Filler wire for a welding robot rides on the moving arm in a closed drum, which keeps dust off it. Design the drum's rear half; a lid closes the front.

- Depth runs from the open rim to an aluminium plate behind the floor, 80 mm. Angles are counted anticlockwise, seen from the plate.
- Spool: 300 mm in diameter, 100 mm wide. It starts 26 mm in front of the floor's inner side and reaches into the lid.
- The spool's hub has an 84 mm flange inside the floor. Three M8 screws on a 64 mm circle, at 0°, 120° and 240°, clamp the floor between flange and plate. The hub carries the spool's weight.
- A latch is held by two M3 screws, 34 mm from the rim, at 54° and 66°.
- The wire leaves in an 8 mm liner at -30°, 20 mm from the rim.
- 400 a year, with little money for tools.

This is a dust cover, not a carrier, so a light plastic shell is enough everywhere but under the hub. At 400 a year an injection mould would never pay. A shallow round tub is just what vacuum forming does well, over one cheap mould.

I use black ABS with a 3 mm wall. Forming stretches the sheet to about 1.8 times its area, so the 3 mm is an average and takes a sheet of 5 to 6 mm; a 3 mm sheet would end at about 1.7 mm. The tub is 356 mm across at the rim and 80 mm deep. Its side leans in by 3° so that it leaves the mould, and a 14 mm radius at the floor keeps the sheet from thinning too much there. Beside the spool about 22 mm stays free all round, room for fingers and for a loose turn of wire.

The floor is flat, because it lies between flange and plate. Three 17 mm holes take steel bushes, and the hub's screws pass through these.

With plain 9 mm holes this joint wouldn't stay tight. Three fully tightened M8 screws press with some 50 kN, which on the bare floor is about 9 MPa under the flange, and ABS creeps under that until the screws that hold hub and spool come loose. So each bush is 16 mm outside, 9 mm inside and 0.1 mm longer than the formed floor is thick, and flange and plate clamp steel. The bushes are cut to the thickest floor of a batch, since a floor that stood proud of them would take the load again. That leaves the tub a little play, which does a dust cover no harm, and the flange still covers the holes by 1.5 mm.

The side gets two 3.4 mm holes for the latch and one of 12 mm for the liner. All holes are drilled after trimming, so the mould needs no moving parts.

The part in build123d (millimetres):

```python
"""Drum tub."""

import math
from typing import NamedTuple
from build123d import *

CLEARANCE = {3: 3.4, 4: 4.5, 5: 5.5, 6: 6.6, 8: 9, 10: 11, 12: 13.5, 14: 15.5, 16: 17.5, 24: 26}
HEAD = {3: 5.5, 4: 7, 5: 8.5, 6: 10, 8: 13, 10: 16, 12: 18, 14: 21, 16: 24}  # ISO 4762
DRILL_POINT = 140


def facing(way, x=0, y=0, z=0):
    """The plane through a point whose normal is the axis named. Its own x is the piece's x, or the piece's y if the normal is along x."""
    normal = Vector(*[(way[1] == axis) * (1 if way[0] == "+" else -1) for axis in "XYZ"])
    return Plane((x, y, z), x_dir=(0, 1, 0) if way[1] == "X" else (1, 0, 0), z_dir=normal)


def polar(radius, angle):
    return radius * math.cos(math.radians(angle)), radius * math.sin(math.radians(angle))


def circle_of(count, radius, start=0):
    return [polar(radius, start + 360 * k / count) for k in range(count)]


class Holes(NamedTuple):
    """Equal holes in a face whose normal points out of the metal."""
    face: Plane
    spots: list
    d: float
    depth: float
    pitch: float = 0  # of a tapped hole
    blind: bool = False
    sink: tuple = ()  # counterbore: diameter, depth, and how far above the face it starts
    reamed: bool = False
    point: float = DRILL_POINT

    @property
    def drilled(self):
        return self.depth + 3 * self.pitch * self.blind

    def places(self, below=0):
        return [self.face.location * Pos(x, y, -below) for x, y in self.spots]

    def seats(self):
        """Where the heads of its screws bear."""
        return self.places(self.sink[1] if self.sink else 0)


def clearance(face, spots, size, depth, sunk=0, above=0):
    return Holes(face, spots, CLEARANCE[size], depth, sink=(HEAD[size] + 2, sunk, above) if sunk or above else ())


def drill(*patterns):
    """Cuts the holes into the piece being built."""
    for h in patterns:
        core = (h.d - h.pitch) / 2
        side = [(h.sink[0] / 2, h.sink[2]), (h.sink[0] / 2, -h.sink[1]), (h.d / 2, -h.sink[1])] if h.sink else [(h.d / 2, 0)]
        side.append((h.d / 2, -h.depth))
        if h.blind:
            side += [(core, -h.depth), (core, -h.drilled), (0, -h.drilled - core / math.tan(math.radians(h.point / 2)))]
        else:
            side.append((0, -h.depth))
        tool = turned([(0, side[0][1]), *side])
        add([tool.moved(place) for place in h.places()], mode=Mode.SUBTRACT)


def turned(profile, plane=Plane.XY):
    """The solid of a closed (radius, height) profile about the plane's normal. A third number rounds that corner."""
    profile = [p for p, q in zip(profile, [*profile[1:], profile[0]]) if math.dist(p[:2], q[:2]) > 1e-6]
    with BuildPart(mode=Mode.PRIVATE) as solid:
        with BuildSketch(Plane.XZ):
            add(outline(profile))
        revolve(axis=Axis.Z)
    return solid.part.solid().moved(plane.location)


def outline(corners):
    """A polygon as a sketch. A third number rounds that corner."""
    points = [tuple(p[:2]) for p in corners]
    clockwise = sum((b[0] - a[0]) * (b[1] + a[1]) for a, b in zip(points, [*points[1:], points[0]])) > 0
    with BuildSketch(mode=Mode.PRIVATE) as shape:
        Polygon(*(points[::-1] if clockwise else points), align=None)
        for x, y, radius in (p for p in corners if len(p) > 2):
            fillet(shape.vertices().sort_by_distance((x, y, 0))[0], radius)
    return shape.sketch


DRUM = 356
DRUM_DEPTH = 80
DRUM_WALL = 3
DRUM_DRAFT = 3
DRUM_EDGE = 14
RIDGE = (12, 2.5)
OUTLET_ANGLE = 30
LATCH_ANGLE = -60
HUB_SPOTS = circle_of(3, 32)
HUB_BUSH_HOLE = 17  # for steel bushes 16 x 9, which flange and plate clamp in place of the ABS
LATCH_SCREW_DEPTH = 34
LATCH_THICKNESS = 8
LATCH_WALL = Plane((DRUM / 2 - LATCH_SCREW_DEPTH * math.tan(math.radians(DRUM_DRAFT)), 0, -LATCH_SCREW_DEPTH), x_dir=(0, 1, 0), z_dir=Vector(1, 0, 0).rotate(Axis.Y, DRUM_DRAFT))
LATCH_HOLES = [clearance(Plane(Rot(0, 0, angle) * LATCH_WALL.offset(LATCH_THICKNESS).location), [(0, 0)], 3, LATCH_THICKNESS + DRUM_WALL + 1, above=4) for angle in (-6, 6)]
TUB_HOLES = [Holes(facing("+Z", z=DRUM_DEPTH), HUB_SPOTS, HUB_BUSH_HOLE, DRUM_WALL + 1),
             *[holes._replace(face=Plane(Rot(180, 0, 0) * Rot(0, 0, LATCH_ANGLE) * holes.face.location), sink=()) for holes in LATCH_HOLES],
             Holes(Plane((*polar(DRUM / 2, -OUTLET_ANGLE), 20), z_dir=(*polar(1, -OUTLET_ANGLE), 0)), [(0, 0)], 12, 8)]


def drum_side(ridges, inset):
    """The section of half the drum, open at z = 0."""
    radius, top = DRUM / 2 - inset, DRUM_DEPTH - inset
    face = [point for r in ridges[::-1] for point in ((r + RIDGE[0] / 2, top, 6), (r, top + RIDGE[1], 6), (r - RIDGE[0] / 2, top, 6))]
    return [(0, 0), (radius, 0), (radius - top * math.tan(math.radians(DRUM_DRAFT)), top, DRUM_EDGE - inset), *face, (0, top)]


ridges = ()
holes = TUB_HOLES

with BuildPart() as half:
    add(turned(drum_side(ridges, 0)))
    add(turned(drum_side(ridges, DRUM_WALL)), mode=Mode.SUBTRACT)
    drill(*holes)

result = half.part
```
